This panel closes the back of a robot's serving trolley, where a figure's two forearms reach through to the front. With heights from the floor, it fits between a rim whose top is at 320 and a hood whose top has its underside at 1013.5 and whose sides are 497 apart inside; it fixes to posts 238.5 either side of the middle, with M4 threads at 400, 570, 685 and 855. The forearms, 52 wide and 46 high, cross it 199 out at 957 and are fitted from the sides, two M12 switches look forward through it 150 to the robot's right at 337 and 622, guests and staff touch it, and 100 are needed a year.

One sheet can close the whole back, so I use a single 1.5 mm aluminium panel, 496 wide, laser cut and with one fold. It starts 0.5 mm above the rim. The top 20 mm or so is folded forward under the hood with a 0.3 mm gap, which stiffens the free edge and hides the joint.

The arms come in from the sides, so round holes won't do. Each side has a 60 mm high slot, open at the edge and with its round end 169 from the middle. That leaves 7 mm above and below the forearm and about 4 beside it.

Eight 5 mm holes take the post screws, with a little extra play because welded posts wander. Two 12.5 mm holes hold the switches. Edges that hands meet are broken 0.25.

The model, in CadQuery:

```python
"""Back panel, seen from behind. x to the robot's right, y the height over the floor, z to the back."""

import cadquery as cq

SIDES = (1, -1)  # right, left
CLEAR = {3: 3.4, 4: 4.5, 5: 5.5, 6: 6.6, 8: 9}  # clearance holes, ISO 273 medium
EDGE_BREAK = 0.25  # pieces that hands meet, and that are too large to tumble, have their cut edges brushed to this at the bench
HALF_W = 250
SHEET_T = 1.5  # skirts, bands, drawers, hood and back panel
PLATE_T = 3  # the rim under the panel, which lies on the deck at DECK_Z
DECK_Z = 317
SHELF_Z = (365, 650)
POST = 20
POST_X = HALF_W - SHEET_T - POST / 2
POST_SCREWS = (35, 205)  # over each post's foot
HOOD_Z = 1015
WRIST_Z, WRIST_SLOT = 957, 60
PANEL_X = HALF_W - SHEET_T - 0.5
LEDGE, LEDGE_Z = 20, HOOD_Z - SHEET_T - 0.3  # the back panel's top is folded under the hood's
FEELER_X = -150
FEELER_DROP = 28
FEELER_D = 12
ARM_LINE_X = 199


def cut_edge(edge):
    """Whether the laser leaves this edge on a side of the sheet: not across its thickness, nor where the bend begins or ends."""
    c = edge.Center()
    bend_line = abs(c.x) < 1 and c.y > LEDGE_Z - 3 * SHEET_T and c.z > -LEDGE / 2
    return edge.Length() > 1.2 * SHEET_T and not bend_line


PANEL_SCREWS = [(s * POST_X, shelf + z) for shelf in SHELF_Z for z in POST_SCREWS for s in SIDES]
brushed = True

t = SHEET_T
bottom = DECK_Z + PLATE_T + 0.5
panel = (
    cq.Workplane("YZ")
    .moveTo(bottom, 0)
    .lineTo(LEDGE_Z - 2 * t, 0)
    .tangentArcPoint((t, -t))
    .lineTo(LEDGE_Z - t, -LEDGE)
    .lineTo(LEDGE_Z, -LEDGE)
    .lineTo(LEDGE_Z, -t)
    .tangentArcPoint((-2 * t, 2 * t))
    .lineTo(bottom, t)
    .close()
    .extrude(PANEL_X, both=True)
)

wrists = (
    cq.Workplane("XY")
    .pushPoints([(s * HALF_W, WRIST_Z) for s in SIDES])  # the wrists come in from the sides
    .slot2D(2 * (HALF_W - ARM_LINE_X) + WRIST_SLOT, WRIST_SLOT)
    .extrude(LEDGE, both=True)
)
feelers = (
    cq.Workplane("XY")
    .pushPoints([(-FEELER_X, z - FEELER_DROP) for z in SHELF_Z])
    .circle((FEELER_D + 0.5) / 2)
    .extrude(LEDGE, both=True)
)
panel = panel.cut(wrists).cut(feelers)

if brushed:
    panel = panel.edges().filter(cut_edge).chamfer(EDGE_BREAK)

# small holes keep their square edge, for screw heads and clinch nuts
screws = (
    cq.Workplane("XY")
    .pushPoints(PANEL_SCREWS)
    .circle((CLEAR[4] + 0.5) / 2)
    .extrude(LEDGE, both=True)
)
result = panel.cut(screws)
```
